To tension the belt of a robot's flipper, an M5 screw on the flipper's centre line pushes this part, which pushes the tip axle up to 2 mm either way from its middle place before the axle is clamped. With the origin on the tip axis at the inner plate's face, the other plate is at 42 mm, the axle has round shoulders of 48 mm diameter from 0 to 3.5 and from 38.5 to 42 mm, a toothed pulley of 42 mm radius turns between them, the screw's end stands at x = -51 mm and 21 mm up, and its block begins at x = -59 mm. The push reaches about 630 N, grit is about, and eight are needed a year.

The push must go round a turning pulley and reach both ends of its axle evenly, or the axle would skew. So I use a fork: a 10 mm bridge behind the pulley and one flat leg along each plate.

Each leg is 2.6 mm thick and 26 mm wide. It stands 0.3 mm off its plate and 0.6 mm off the pulley, and ends in a hollow of 24 mm radius that sits on the axle's shoulder. At 630 N a leg carries 315 / (26 × 2.6) = 4.7 MPa. The bridge clears the pulley by 3 mm and bends at about 18 MPa, counted without the width of the screw's hole. The screw still pushes after the axle is clamped, but the clamp then takes over whatever the plastic lets go as it creeps, so PA12 is enough for legs and bridge.

A blind hole of 5.4 mm, 5 mm deep, catches the screw's end and keeps the fork in line. The screw's flat end is about 3.9 mm across and would press a bare floor with 630 / 11.9 = 53 MPa, where PA12 bears about 48. So a steel disc of 5 mm diameter, 1 mm thick, lies in the hole under the screw, held by a drop of epoxy; it spreads the push to 630 / 19.6 = 32 MPa. The hole's floor is at x = -50 mm, which leaves room for the disc behind the screw's end at -51 mm. Powder printing makes the thin legs and the bridge in one piece.

The part in build123d (millimetres):

```python
"""Tip fork. Straddles the tip pulley, and bears on both ends of its axle."""

from build123d import *

PRINT_GAP = 0.4  # across a printed hole, for what slides in or is bonded with epoxy
FLIPPER_GAP = 42
TIP_SHOULDER = 3.5
TIP_SHOULDER_D = 48
FORK_BRIDGE = (-55, -45)
JACK_SEAT = -51
SEAT_DISC_T = 1  # a steel disc of 5 mm diameter, bonded in under the screw's end
DRILL_POINT = 0.3
X = Vector(1, 0, 0)
ON, UNDER = (Align.CENTER, Align.CENTER, Align.MIN), (Align.CENTER, Align.CENTER, Align.MAX)
CUT = Mode.SUBTRACT


def facing(at, z, x=None):
    return Location(Plane(at, x_dir=x, z_dir=z))


def drilled(d, points, along, depth):
    return dict(points=points, along=along, d=d, depth=depth)


def drill(*holes):
    """Cuts the holes in the part that is being built."""
    for hole in holes:
        r, mouths = hole["d"] / 2, [facing(point, -hole["along"]) for point in hole["points"]]
        with Locations(*mouths):
            Cylinder(r, hole["depth"], align=UNDER, mode=CUT)
            if "countersink" in hole:
                Cone(r, hole["countersink"] / 2, hole["countersink"] / 2 - r, align=UNDER, mode=CUT)
        if hole.get("core_depth"):
            core = hole["core"] / 2
            with Locations(*[mouth * Pos(0, 0, -hole["core_depth"]) for mouth in mouths]):
                Cylinder(core, hole["core_depth"], align=ON, mode=CUT)
                Cone(0, core, 2 * core * DRILL_POINT, align=UNDER, mode=CUT)


def pierce(d, points):
    """Cuts round holes in the sketch that is being built."""
    with Locations(*points):
        Circle(d / 2, mode=CUT)


play, leg = 0.3, TIP_SHOULDER - 0.6
with BuildPart() as fork:
    with BuildSketch(Plane.XY.offset(play)):
        with Locations((FORK_BRIDGE[0], 0)):
            RectangleRounded(37, 26, 1, align=(Align.MIN, Align.CENTER))
        pierce(TIP_SHOULDER_D, [(0, 0)])
    extrude(amount=FLIPPER_GAP - 2 * play)
    with Locations((FORK_BRIDGE[1], 0, leg)):
        Box(40, 30, FLIPPER_GAP - 2 * leg, align=(Align.MIN, Align.CENTER, Align.MIN), mode=CUT)
    drill(drilled(5 + PRINT_GAP, [(FORK_BRIDGE[0], 0, FLIPPER_GAP / 2)], X, JACK_SEAT + SEAT_DISC_T - FORK_BRIDGE[0]))

result = fork.part
```
